An electric actuator swings a brush arm through an upright 12 mm pin. The pin's lower end is held in a flat steel lid on the arm; you design the piece that holds its upper end.

Datum: the pin's axis on the lid's top; x along the arm, y to its left. The lid spans x = -38 to 82 and y = -24.6 to 36.6. The actuator's eye is 28 mm high and 28 mm in diameter, on a 25 mm rod. As the arm swings, the rod points anywhere from 80° to 154°, measured from x towards y.

A snagged brush can put 4.4 kN into the eye. Both pin holes must line up. It gets slurry and a hot zinc coat together with the arm. 60 a year.

Holding the pin at both ends halves the load on each, to 2.2 kN. The rod always points to the left, so the piece can stand on the right only: an L, laser-cut and folded once from 4.8 mm S235.

Its top lies 29 mm above the lid and gives the eye 1 mm of play. The upright's inner face is 19.8 mm from the pin, nearly 6 mm clear of the eye.

The worst bending is at the upright's foot: 2.2 kN × 31.4 mm = 69 N m. So the foot flares from 76 to 111 mm long, which gives 111 × 4.76²/6 = 419 mm³ and 165 MPa, of 235. Its outer face is flush with the lid's edge.

The 12 mm hole is reamed in one pass with the lid's after welding and galvanising, so the pin goes in straight. The piece is galvanised with the arm.

The part in CadQuery (millimetres):

```python
"""Actuator jaw. From the actuator's pin on the block's lid."""

import cadquery as cq

T5 = 4.76
T6 = 6.35
BEND_R = 6
BLOCK_S = 262
BLOCK_GAP = 48.5
CHEEK_T = BLOCK_GAP / 2 + T6
EYE_PIN = 12
SWING_EYE = (300, -6)
JAW_GAP = 29
JAW_L = 76

wall, top, zone = -CHEEK_T - SWING_EYE[1], JAW_GAP + T5, JAW_GAP - BEND_R - 2

folded = (
    cq.Workplane("YZ", origin=(-18, 0, 0))
    .moveTo(20, top)
    .lineTo(wall + T5 + BEND_R, top)
    .tangentArcPoint((wall, top - T5 - BEND_R), relative=False)
    .lineTo(wall, zone)
    .lineTo(wall + T5, zone)
    .lineTo(wall + T5, JAW_GAP - BEND_R)
    .tangentArcPoint((wall + T5 + BEND_R, JAW_GAP), relative=False)
    .lineTo(20, JAW_GAP)
    .close()
    .extrude(JAW_L)
)

cheek = (
    cq.Workplane("XZ", origin=(0, wall + T5, 0))
    .polyline([(BLOCK_S + 3 - SWING_EYE[0], 0), (JAW_L, 0), (JAW_L - 18, zone), (-18, zone)])
    .close()
    .extrude(T5)
)

result = (
    folded.union(cheek)
    .faces(">Z")
    .workplane(origin=(0, 0, top))
    .hole(EYE_PIN)
)
```
